- Protects the left side and left rear corner of a portable instrument of up to 2.1 kg that may fall 0.75 m. 20,000 a year.
- Datum: x outward from the centre plane, y rearward from the joint with the front bumper, z up from the table.
- Case wall: x = 64.5 at z = 33, leaning in 1° above and below. Rear face y = 153, corner radius 15. Top edge z = 93, falling 12.5° forward of y = 70.
- Tapped holes in the wall (y, z): M3 at (8, 69.5), (128, 71), (128, 50); pilot for a 2.2 mm screw at (60, 30.5).
- Keep clear: socket panel, y up to 51, z 40–66; raised pad, y 78–116, z 54–62; strap bracket, y 47–83, z 65–75, standing out to x = 69.3, its ring hanging to z = 49; a 7 mm washer at (61, 94), with a tab down to z = 88; the battery mouth in the rear face, out to x = 50.
- Outdoor use, −10 to 50 °C.

The guard has to absorb about 15 J in little depth and leave socket panel and strap free. TPU does this and moulds in one piece, drawn sideways off its core.

Two bands follow the case, one low and one along the top edge. A post at y 117–134.5 joins them behind the socket panel and carries two of the M3 screws. The lower edge of the top band arches over the strap bracket.

The skin is 2.3 mm thick at the seam. Ribs stand 1.4 mm higher, to x = 68.2, and crush first. That is 1.1 mm short of the strap bracket, so a perfectly flat fall still lands on steel; corners and edges are what this piece guards.

It wraps the rear corner and ends at x = 54, clear of the battery. The M3 heads sit in 6.4 mm counterbores, with 1.3 to 1.7 mm of TPU under them, and stay below the surface round them. An 11 mm relief clears the washer's tab.

CAD program (CadQuery, mm):

```python
"""Left bumper. Here y = 0 lies 65 mm behind the joint with the front bumper; drawn at +x, then mirrored to the left, at -x."""

from math import radians, tan
import cadquery as cq

SIDE = "YZ"                                               # sketch in y, z; depth is x
HALF, FRONT, REAR, CORNER = 64.5, -95, 88, 15
FLOOR, SEAM, TOP = 4, 33, 93
DRAFT = 1
SLOPE, KNEE = 12.5, 5                                     # the screen's slope and the y where it begins
GUARD = 66.8
RIB = 68.2
JOINT_Y = -65
GUARD_SCREWS, GUARD_SEAT, GUARD_END = [(-57, 69.5), (63, 71), (63, 50)], 65.5, 54
SKIRT_SCREW = (-5, 30.5)
BRACKET_SCREW = (-4, 94.2)


def outline(points):
    """A polygon; a third number rounds that corner."""
    corners = [p[:2] for p in points]
    sketch = cq.Sketch().polygon(corners + corners[:1])
    for p in points:
        if len(p) > 2 and p[2]:
            corner = cq.selectors.NearestToPointSelector((p[0], p[1], 0))
            sketch = sketch.reset().vertices(corner).fillet(p[2])
    return sketch.reset()


def prism(points, depth, taper=0, on="XY"):
    """Extrudes an outline from depth[0] to depth[1], narrowing on the way."""
    return (
        cq.Workplane(on)
        .workplane(offset=depth[0])
        .placeSketch(outline(points))
        .extrude(depth[1] - depth[0], taper=taper)
    )


def block(u, v, depth, r=0, taper=0, on="XY"):
    (u0, u1), (v0, v1) = u, v
    return prism([(u0, v0, r), (u1, v0, r), (u1, v1, r), (u0, v1, r)], depth, taper, on)


def pegs(spots, d, depth):
    return (
        cq.Workplane(SIDE)
        .workplane(offset=depth[0])
        .pushPoints(spots)
        .circle(d / 2)
        .extrude(depth[1] - depth[0])
    )


def pm(half, middle=0):
    return middle - half, middle + half


def rim(y, below=0):
    """The point of the sloping rim at y, in the side view."""
    return y, TOP + (y - KNEE) * tan(radians(SLOPE)) - below


def case(to):
    """The case's plan, drafted from the seam up or down."""
    return block(pm(HALF), (FRONT, REAR), (SEAM, to), CORNER, DRAFT)


edge = [
    (JOINT_Y, FLOOR - 0.6), (-53, FLOOR - 0.6), (-51, 5.4), (49, 5.4), (51, FLOOR - 0.6), (66, FLOOR - 0.6),
    (68, 5), (95, 5), (95, 57.5), (69.5, 57.5, 2), (69.5, 78, 2), (95, 78), (95, TOP - 0.6),
    (2 + KNEE, TOP - 0.6), rim(KNEE, 1.3), rim(JOINT_Y, 1.3), (JOINT_Y, 65), (-52.5, 65, 2), (-48, 71.2),
    (-15, 76.5, 60), (14, 79, 60), (52, 78.5, 1), (52, 53.5, 3), (-8, 33.5, 45), (JOINT_Y, 33.5),
]

bumper = prism([(40, JOINT_Y), (GUARD, JOINT_Y), (GUARD, REAR + 2.5, CORNER + 2), (40, REAR + 2.5)], (0, TOP))
for y in ((52, 55), (55.6, 58.6), (JOINT_Y, JOINT_Y + 3)):
    bumper = bumper.union(block(y, (0, TOP), (GUARD, RIB), taper=15, on=SIDE))
for z in (12.8, 24):
    bumper = bumper.union(block((-49, 52), pm(2.3, z), (GUARD, GUARD + 1), 1, 20, SIDE))

bumper = (
    bumper
    .union(block((-62, -51), (64, 80), (GUARD, RIB - 0.4), taper=30, on=SIDE))
    .union(block((-62, -53), (0, 35), (GUARD, RIB - 0.8), taper=30, on=SIDE))
    .union(block((58.6, 68), (0, TOP), (GUARD, RIB - 0.8), taper=30, on=SIDE))
    .intersect(prism(edge, (GUARD_END, RIB + 1), on=SIDE))
    .cut(case(TOP + 1))
    .cut(case(0))
    .cut(pegs([(BRACKET_SCREW[0] - 0.5, BRACKET_SCREW[1] - 1.5)], 11, (60, RIB)))
    .cut(pegs(GUARD_SCREWS, 6.4, (GUARD_SEAT, RIB)))
    .cut(pegs(GUARD_SCREWS, 3.4, (60, RIB)))
    .cut(pegs([SKIRT_SCREW], 4.6, (GUARD_SEAT + 0.3, RIB)))
    .cut(pegs([SKIRT_SCREW], 2.4, (60, RIB)))
)

result = bumper.mirror("YZ")
```
